A belt pulley on a robot's drive is carried at its outer end by a ball bearing, so that the belt does not bend the reducer's shaft. This fixed pin links that bearing to the bridge plate above it.

- Bridge: aluminium, 8 mm thick, with a reamed 12 mm hole. Its inner face is the datum.
- Bearing: 6001 (12 x 28 x 8), seated in the turning pulley. Its near face lies 0.9 mm below the datum, and its inner ring is 17.1 mm across.
- Only the inner ring may be touched.
- The pin goes into the bridge first, and enters the bearing as the bridge is lowered. It must stay in the bridge when that is taken off.
- Radial load: 1,200 N of belt pull, taken as if this bearing carried all of it.
- Nothing may stand above the bridge.
- Needed: 1,500 a year.

Two seats on one axis make this a turned part, parted off from 42CrMo4 bar, with both seats ground.

The load acts at the bearing's middle, 4.9 mm below the bridge. That gives 1,200 x 4.9 = 5,880 N mm on a 12 mm section, or 35 MPa, so the pin needs no larger diameter than the bearing's bore.

A collar 16 mm across and 0.9 mm thick sets the gap. It is smaller than the 17.1 mm inner ring, so it cannot rub on the seal or the outer ring.

The fits differ on purpose. The spigot is 12.04 mm, a firm press in the bridge, so the pin leaves with the bridge. The journal is 12 g6 (11.983 to 11.994 mm), so it slides into the bearing; the largest journal in the smallest bore is 0.002 mm over and takes a light push. At 12.01 mm it would be at least 0.01 mm larger than the bore. Lowering the bridge would then push with over 1,000 N through the balls, as the bearing already sits in the pulley, and could dent its races. The belt always pulls the same way on this fixed pin, so the inner ring needs no press. Both ends are chamfered to 11 mm to find their holes. The spigot ends 0.5 mm below the bridge's outer face.

CAD program (CadQuery, mm):

```python
"""Pulley pin."""

import cadquery as cq

LEAD_IN = 0.5
B6001_BORE, B6001_W, B6001_COLLAR = 12, 8, 16
SLIDE = 0.01  # the journal, 12 g6, is drawn this much under the bearing's bore
TIGHT = 0.01  # the spigot, 12.04, is four times this over its hole
BRIDGE_T = 8
BRIDGE_GAP = 2.1

PIN_COLLAR = BRIDGE_GAP - 1.2
# (diameter, z)
PULLEY_PIN_PROFILE = [
    (0, -PIN_COLLAR - B6001_W),
    (B6001_BORE - 2 * LEAD_IN, -PIN_COLLAR - B6001_W),
    (B6001_BORE - SLIDE, -PIN_COLLAR - B6001_W + LEAD_IN),
    (B6001_BORE - SLIDE, -PIN_COLLAR),
    (B6001_COLLAR, -PIN_COLLAR),
    (B6001_COLLAR, 0),
    (B6001_BORE + 4 * TIGHT, 0),
    (B6001_BORE + 4 * TIGHT, BRIDGE_T - 1),
    (B6001_BORE - 2 * LEAD_IN, BRIDGE_T - 0.5),
    (0, BRIDGE_T - 0.5),
]

result = (
    cq.Workplane("XZ")
    .polyline([(d / 2, z) for d, z in PULLEY_PIN_PROFILE])
    .close()
    .revolve(360, (0, 0, 0), (0, 1, 0))
)
```
